Anchor for ten cord sheaths on a powered glove, 20 a year.

- Datum: x from the forearm's axis toward the thumb, z up from the glove's wrist edge.
- It lies on 1 mm knit. The gloved palm is 30 to 33 mm thick at z 76 and 26 to 29 mm at z 90; its little-finger edge is near x -42 to -44. The thumb's ball starts near x 30, and moves above its fold at z 68.
- Sheaths are 2 mm thick, their cords 0.5 mm. On palm and back they arrive at x 13, 1, -12 and -24.5, leaning 15° and 0° toward the thumb, then 12° and 25° away from it.
- The thumb's two lean 30° toward it: palm side at x 13.5, z 80.5; back at x 32.5, z 59.
- The palm-side sheaths of thumb, index and middle finger must be adjustable in length.
- Woven stays under the knit, x -32 to 18, can take the load.
- Each palm-side sheath pushes toward the fingers with 27 N, 135 N in all.
- It must pass over the knuckles.

Ten sheath ends at different angles on a curved palm make one piece that suits printing. I use tough resin, which can also flex while the glove is pulled on.

The band is 10 mm high and 1.2 mm thick, and follows the knit's surface. It is an open C that ends at x 26, short of the moving ball, so it can spring over the knuckles. Two stitch holes at each end take a stretch piece that closes it.

Seven sheaths are bonded in 2.2 mm sockets. The three adjustable ones lie in grooved pads, from which they stand out by 0.25 mm; a screwed clamp squeezes them by that much. A hexagonal pocket under each pad holds an M1.6 nut. Two tongues carry the thumb's sheath ends, which lie off the band's line; the back one passes x 30 only below the ball's fold.

The push goes into the stays through pairs of 0.8 mm stitch holes at four places beside the sheaths, x -30, -18, -5.5 and 7. On the palm side that is 135 / 4 = 34 N at each on average, but the push is centred at x -1.8 and the places at x -11.6. The moment of 135 × 9.8 = 1323 Nmm adds 1323 × 18.6 / 763 = 32 N at x 7 (763 mm² is the sum of the places' squared distances from their middle), so the bar-tack there must hold 66 N. On its two holes that is 66 / (2 × 0.8 × 1.2) = 34 MPa, so the tough resin must be one of 45 MPa or more.

CAD program (FreeCAD, mm):

```python
"""Lower palm band. Open at the thumb's ball, so that it springs over the knuckles; the ball's band is sewn to both its ends.

Here z = 0 lies 148 below the glove's wrist edge, and the palm faces -y."""

import math
import FreeCAD as App
import Part
from FreeCAD import Vector

KNIT = 1
STIFF = 1.2
STITCH_D = 0.8  # of the stitch holes
RIBS = 44
WRIST_Z, BALL_Z, THUMB_Z, WEB_Z = 148, 216, 238, 252  # glove's edge; fold of the thumb's ball; roots of thumb and little finger
FLANK_X = 29.7  # of the bare palm, beside the thumb
HAND_ROWS = [
    (WRIST_Z, -28.5, 28, 22.5, 22.5),
    (164, -28.3, 27.5, 21.3, 21.3),
    (180, -28.5, 27, 20, 20.3, 10, -2, 12, 8),
    (195, -32.3, 27.5, 18.5, 19, 19.5, -3, 12.5, 8),
    (210, -37.5, 28.5, 16.3, 17.3, 27.5, -2, 12, 10),
    (224, -40.8, 29.5, 14, 15.3, 34.5, -0.5, 10.5, 10),
    (THUMB_Z, -43, FLANK_X, 11.8, 13.5, 40.7, 1, 9.1, 9),
    (WEB_Z, -45.6, FLANK_X, 9.5, 11.8, 40.9, 1, 9, 10),
]
LOWER_BAND = [(-52, 213.5), (-37, 214.5), (-24, 216.5), (-12, 220.5), (0, 225.5), (12, 229.5), (26, 228.5), (52, 227.5)]
LOWER_BAND_H = 10
LOWER_BAND_END = 26
BAND_STITCHES, BAND_STITCH_Z = (-30, -18, -5.5, 7), (2, 5.5)  # it is bonded to the knit, and bar-tacked to the stays between the sheaths
BAND_END_STITCHES = [(24.5, 233.5), (24.5, 236.5)]  # to the ball's band
BACK_TONGUE = [(10, 232), (26, 232), (27, 218), (36.5, 211), (33, 201), (26, 204)]  # carries the thumb's extensor sheath
GUIDE_BORE = 1.2
ANCHOR_R, ANCHOR_L, ANCHOR_LIFT = 2.2, 7, 1.4  # sheath ends
CLAMP_W = 8
CLAMP_L = 7.5
CLAMP_H = 3.5
CLAMP_OFF = 2.8
SMALL_CLEAR = 1.8
NUT_AF = 3.2
NUT_SEAT = 2.1
CLAMP_LIFT = CLAMP_H - 0.65  # the sheath stands 0.25 out of its groove, and the clamp squeezes it by that
SOCKET_D = 2.2
SOCKET_L = 4
THUMB_TAB, THUMB_SOCKET = (13.5, 228.5), (32.5, 207)  # x and z of the thumb's sheath clamp; of its extensor's socket
FLEX, EXTEND = -1, 1  # palm side and back, as the sign of y

# anchor_x, and lean of its sheaths on palm and back, in degrees away from the thumb
DIGITS = {
    "Thumb": (0, -30),
    "Index": (13, -15),
    "Middle": (1, 0),
    "Ring": (-12, 12),
    "Little": (-24.5, 25),
}
PINCH = ("Thumb", "Index", "Middle")


def lower_band_z(x):
    """Height of the lower band's lower edge."""
    for (x0, z0), (x1, z1) in zip(LOWER_BAND, LOWER_BAND[1:]):
        if x < x1:
            return z0 + (z1 - z0) * (x - x0) / (x1 - x0)


def section(row, grow):
    """The hand's outline at one row, grown outward: a tapered slot, blended with the ball of the thumb."""
    z, left, right, r0, r1, *ball = row

    def beyond(p):
        t = min(max((p.real - left - r0) / max(right - r1 - left - r0, 1e-6), 0), 1)
        palm = abs(p - (left + r0) * (1 - t) - (right - r1) * t) - r0 * (1 - t) - r1 * t
        if not ball:
            return palm
        thumb = abs(p - complex(*ball[:2])) - ball[2]
        return min(palm, thumb) - max(ball[3] - abs(palm - thumb), 0) ** 2 / (4 * ball[3])

    def slope(p):
        return complex(beyond(p + 0.05) - beyond(p - 0.05), beyond(p + 0.05j) - beyond(p - 0.05j)) / 0.1

    fine = [complex(left, 0)]
    while len(fine) < 10 or abs(fine[-1] - fine[0]) > 0.25:
        p = fine[-1] + 0.2j * slope(fine[-1]) / abs(slope(fine[-1]))
        fine.append(p - beyond(p) / slope(p).conjugate())
    run = [0]
    for a, b in zip(fine, fine[1:] + fine[:1]):
        run.append(run[-1] + abs(b - a))
    count, points = RIBS * 2, []
    for k in range(count):
        s = run[-1] * k / count
        i = sum(r <= s for r in run) - 1
        p = fine[i] + (fine[i + 1] - fine[i]) * (s - run[i]) / (run[i + 1] - run[i])
        p += slope(p) / abs(slope(p)) * grow
        points.append(Vector(p.real, p.imag, z))
    curve = Part.BSplineCurve()
    curve.interpolate(Points=points, PeriodicFlag=True, Parameters=[float(k) for k in range(count + 1)])
    return Part.Wire([curve.toShape()])


def skin(grow):
    return Part.makeLoft([section(row, grow) for row in HAND_ROWS], True, False, False, 8)


OUTSIDE = skin(KNIT + STIFF)


def spot(x, z, side, lean):
    """A placement on the outside of the palm band: z out of the glove, y up the tendon."""
    ray = Part.makeLine(Vector(x, 0, z), Vector(x, side * 60, z))
    point = max((v.Point for v in OUTSIDE.common(ray).Vertexes), key=lambda p: side * p.y)
    face = max(OUTSIDE.Faces, key=lambda f: f.Area)
    normal = face.normalAt(*face.Surface.parameter(point))
    way = Vector(-math.sin(math.radians(lean)), 0, math.cos(math.radians(lean)))
    across = way.cross(normal).normalize()
    return App.Placement(point, App.Rotation(across, normal.cross(across), normal, "ZXY"))


def anchor_spot(d, side):
    anchor_x, lean = DIGITS[d]
    if d == "Thumb":
        return spot(*(THUMB_TAB if side == FLEX else THUMB_SOCKET), side, lean)
    z = lower_band_z(anchor_x) + LOWER_BAND_H / 2 * (1 + clamped(d, side))
    return spot(anchor_x, z, side, lean)


def clamped(d, side):
    """The three flexors of the pinch have sheath clamps that can be reset; the other sheaths are bonded in sockets."""
    return side == FLEX and d in PINCH


def rounded_block(width, length, height, radius, x, y, z):
    """A block on z, centred on x and y, with its upright edges rounded."""
    block = Part.makeBox(width, length, height, Vector(x - width / 2, y - length / 2, z))
    upright = [e for e in block.Edges if abs(e.CenterOfMass.z - z - height / 2) < 1e-6]
    return block.makeFillet(radius, upright)


def rod(radius, length, y, z, seam):
    """A cylinder along y, with its seam at the top (1) or the bottom (-1)."""
    cylinder = Part.makeCylinder(radius, length)
    turn = App.Rotation(Vector(0, 0, seam), Vector(seam, 0, 0), Vector(0, 1, 0), "ZXY")
    cylinder.Placement = App.Placement(Vector(0, y, z), turn)
    return cylinder


def groove(radius, length, y, z):
    """A round-bottomed groove along y, open upward."""
    top = z + 2 * radius
    a, b = Vector(-radius, y, z), Vector(radius, y, z)
    c, d = Vector(radius, y, top), Vector(-radius, y, top)
    profile = Part.Wire([
        Part.Arc(a, Vector(0, y, z - radius), b).toShape(),
        Part.makeLine(b, c),
        Part.makeLine(c, d),
        Part.makeLine(d, a),
    ])
    return Part.Face(profile).extrude(Vector(0, length, 0))


def sheath_end(with_clamp):
    """A socket, or the grooved pad of a clamp, on the lower band; the cord leaves it along y."""
    bore_l = CLAMP_L + 1
    if with_clamp:
        lift = CLAMP_LIFT
        depth = CLAMP_H + 2 * STIFF
        end = rounded_block(CLAMP_W, CLAMP_L, depth, 2, CLAMP_OFF / 2, 0, -2 * STIFF)
        end = end.cut(Part.makeCylinder(SMALL_CLEAR / 2, depth + 2, Vector(CLAMP_OFF, 0, -2 * STIFF - 1)))
        end = end.cut(groove(GUIDE_BORE / 2, bore_l, -bore_l / 2, lift))
    else:
        lift = ANCHOR_LIFT
        end = rod(ANCHOR_R, ANCHOR_L, -ANCHOR_L / 2, lift, -1)
        end = end.cut(rod(GUIDE_BORE / 2, bore_l, -bore_l / 2, lift, 1))
    return end.cut(rod(SOCKET_D / 2, SOCKET_L + 2, -SOCKET_L - 1, lift, 1))


# band between two splines, cut off at the thumb's ball
lower, upper = Part.BSplineCurve(), Part.BSplineCurve()
lower.interpolate([Vector(x, -40, z) for x, z in LOWER_BAND])
upper.interpolate([Vector(x, -40, z + LOWER_BAND_H) for x, z in LOWER_BAND])
outline = Part.Wire([
    lower.toShape(),
    Part.makeLine(lower.EndPoint, upper.EndPoint),
    upper.toShape(),
    Part.makeLine(upper.StartPoint, lower.StartPoint),
])
band = Part.Face(outline).extrude(Vector(0, 80, 0))
band = band.common(Part.makeBox(100, 100, 100, Vector(LOWER_BAND_END - 100, -50, 170)))

# tongue under the thumb's clamp
tab = rounded_block(CLAMP_W + 1.6, 2 * CLAMP_L, 40, 2.5, CLAMP_OFF / 2, CLAMP_L / 2 - 0.6, 0)
tab_place = App.Placement(
    Vector(THUMB_TAB[0], 0, THUMB_TAB[1]),
    App.Rotation(Vector(1, 0, 0), 90) * App.Rotation(Vector(0, 0, 1), DIGITS["Thumb"][1]),
)
tab = tab.transformed(tab_place.toMatrix())

back = Part.Face(Part.makePolygon([Vector(x, 0, z) for x, z in BACK_TONGUE + BACK_TONGUE[:1]])).extrude(Vector(0, 40, 0))
back = back.makeFillet(2, [e for e in back.Edges if abs(e.CenterOfMass.y - 20) < 1e-6 and e.CenterOfMass.z < BALL_Z])
band = band.fuse([tab, back]).removeSplitter()

stitches = [(x, lower_band_z(x) + z) for x in BAND_STITCHES for z in BAND_STITCH_Z] + BAND_END_STITCHES
band = band.cut([Part.makeCylinder(STITCH_D / 2, 80, Vector(x, -40, z), Vector(0, 1, 0)) for x, z in stitches])
band = band.common(OUTSIDE)

for with_clamp in (True, False):
    end = sheath_end(with_clamp)
    places = [anchor_spot(d, side) for d in DIGITS for side in (FLEX, EXTEND) if clamped(d, side) == with_clamp]
    band = band.fuse([end.transformed(place.toMatrix()) for place in places])
band = band.cut(skin(KNIT))

# nut pockets, open to the knit
nut_r = (NUT_AF / 2 + 0.1) / math.cos(math.pi / 6)
corners = [
    Vector(CLAMP_OFF + nut_r * math.cos(math.radians(a)), nut_r * math.sin(math.radians(a)), CLAMP_H - NUT_SEAT)
    for a in range(30, 390, 60)
]
nut = Part.Face(Part.makePolygon(corners + corners[:1])).extrude(Vector(0, 0, -CLAMP_H - STIFF))
band = band.cut([nut.transformed(anchor_spot(d, FLEX).toMatrix()) for d in PINCH])

result = band
Part.show(result)
```
